On top of a robotic mower sits a large stop button, and this piece frames it and keeps it from being pushed off by its two springs, which press up with 6 N at rest. Heights are from the flat deck, positions from the button's middle. The button is 97.3 x 37.3 mm where it passes through, its top stands 28 mm high and goes down 4 mm. A flange on it, 102 mm wide and 25 mm deep, must come to rest with its upper face at 10.6 mm. The deck has a 2.3 mm pilot hole 62 mm to each side, and is 137 mm wide there. Rain and sun reach everything, and water that runs in round the button must get out again toward the rear. We need 30,000 a year.

A hand must find the button first, so the frame stays low: 13 mm, which leaves the pressed button still 11 mm proud. ASA keeps its colour in the sun, and one moulding does the job.

The opening is 98.4 x 39 mm, about 0.5 mm clear of the button at each end and 0.8 mm fore and aft. The button's flange is 102 mm wide, so it catches under the roof by 1.8 mm at each end. With a 2.4 mm roof, the underside lies at the required 10.6 mm.

The walls lean in 12 degrees from a foot of 115 x 50 mm, which sheds water and frees the piece from its mould. A lug at each end, 2.4 mm thick, takes a 2.9 mm screw, and a buttress stands beside it at each end. Two notches in the foot of the rear wall, 10 x 3 mm, let the rain out; being open below, they need no slide.

CAD program (build123d, mm):

```python
"""Stop surround, about the button's middle. Heights count from the ground, so the deck lies at z = 218; +y is the rear."""

import math
from build123d import *

SMALL_CLEAR = 3.4
DRAFT = 1.5
DECK_Z = 218
STOP_W = 97
STOP_D = 37
SURROUND_W, SURROUND_D, SURROUND_TOP, SURROUND_T, SURROUND_SCREW_X = 115, 50, 231, 2.4, 62
SURROUND_DRAIN, SURROUND_DRAIN_X = (10, 3), 30  # two notches in the foot of its rear wall let the rain out: width and height
BUTTRESS = (124, 14, 13.5)  # at the surround's ends: width over both, depth, and its middle behind the button's


def unit(v):
    size = math.hypot(*v)
    return tuple(c / size for c in v)


def less(a, b):
    return tuple(p - q for p, q in zip(a, b))


def mirrored(half):
    return [*half, *((-x, *rest) for x, *rest in reversed(half) if x)]


def rounded(corners):
    """A flat face through corners (x, y, radius)."""
    edges, ends = [], []
    for k, (x, y, r) in enumerate(corners):
        p = Vector(x, y)
        a, b = ((Vector(*corners[(k + way) % len(corners)][:2]) - p).normalized() for way in (-1, 1))
        half = math.radians(a.get_angle(b)) / 2
        ends.append((p + a * (r / math.tan(half)), p + b * (r / math.tan(half))))
        if r:
            edges.append(Edge.make_three_point_arc(ends[-1][0], p + (a + b).normalized() * (r / math.sin(half) - r), ends[-1][1]))
    edges += [Edge.make_line(ends[k - 1][1], ends[k][0]) for k in range(len(ends))]
    face = Face(Wire(edges))
    return face if face.normal_at().Z > 0 else -face


def paired(spots):
    return [p for x, *rest in spots for p in ([(x, *rest), (-x, *rest)] if x else [(x, *rest)])]


def slope(degrees):
    return math.tan(math.radians(degrees))


def oblong(w, d, r, x=0, y=0):
    return [(x + a * w / 2, y + b * d / 2, r) for a, b in ((1, -1), (1, 1), (-1, 1), (-1, -1))]


def grown(corners, by):
    """A convex, anticlockwise outline moved outward."""
    out = []
    for k, (x, y, r) in enumerate(corners):
        (a, b), (c, d) = unit(less((x, y), corners[k - 1][:2])), unit(less(corners[(k + 1) % len(corners)][:2], (x, y)))
        reach = by / (1 + a * c + b * d)
        out.append((x + (b + d) * reach, y - (a + c) * reach, r and max(r + by, 0.5)))
    return out


def tapered(corners, z0, z1, draft=DRAFT):
    """The outline at z0, extruded to z1 and narrowing on the way."""
    face, height = rounded(corners), Vector(0, 0, abs(z1 - z0))
    solid = Solid.extrude_taper(face, height, draft) if draft else Solid.extrude(face, height)
    return Pos(0, 0, z0) * (solid if z1 > z0 else solid.mirror(Plane.XY))


def profile(points, plane=Plane.XZ):
    """A sketch through points (u, v) or (u, v, corner radius)."""
    return plane * rounded([(*p, 0)[:3] for p in points])


def slab(points, plane, start, end):
    return Solid.extrude(profile(points, plane.offset(start)), plane.z_dir * (end - start))


def peg(d, z0, z1, at=(0, 0), draft=0.0):
    """A round boss or hole, d across at z0, that widens by its draft toward z1."""
    plane, height = Plane((*at[:2], z0), z_dir=(0, 0, z1 - z0)), abs(z1 - z0)
    return Solid.make_cone(d / 2, d / 2 + height * slope(draft), height, plane) if draft else Solid.make_cylinder(d / 2, height, plane)


def surround_body(depth=0.0):
    return tapered(grown(oblong(SURROUND_W, SURROUND_D, 8), -depth), DECK_Z, SURROUND_TOP - depth, 12)


def buttresses(depth=0.0):
    (wide, deep, y), top = BUTTRESS, SURROUND_TOP - 0.4 - depth
    front = slab(mirrored([(wide / 2 - 1.1 * depth, DECK_Z), (SURROUND_W / 2 - 2.5 - depth, top)]), Plane.XZ, -50, 50)
    return front & tapered(oblong(2 * wide, deep - 2 * depth, 0, 0, y), DECK_Z, top, 5)


def surround_drains():
    wide, high = SURROUND_DRAIN
    return [tapered(oblong(wide, 3 * SURROUND_T, 0, *at), DECK_Z, DECK_Z + high, 5) for at in paired([(SURROUND_DRAIN_X, (SURROUND_D - SURROUND_T) / 2)])]


with BuildPart() as surround:
    add(surround_body())
    fillet(surround.edges().group_by(Axis.Z)[-1], 1.5)
    add([tapered(oblong(2 * SURROUND_SCREW_X + 9, 10, 4), DECK_Z, DECK_Z + SURROUND_T), buttresses()])
    add([surround_body(SURROUND_T), buttresses(SURROUND_T), tapered(oblong(STOP_W + 1.4, STOP_D + 2, 3.2), DECK_Z, 240, 0)], mode=Mode.SUBTRACT)
    add([peg(SMALL_CLEAR, DECK_Z, DECK_Z + SURROUND_T, at) for at in paired([(SURROUND_SCREW_X, 0)])], mode=Mode.SUBTRACT)
    add(surround_drains(), mode=Mode.SUBTRACT)

result = surround.part
```
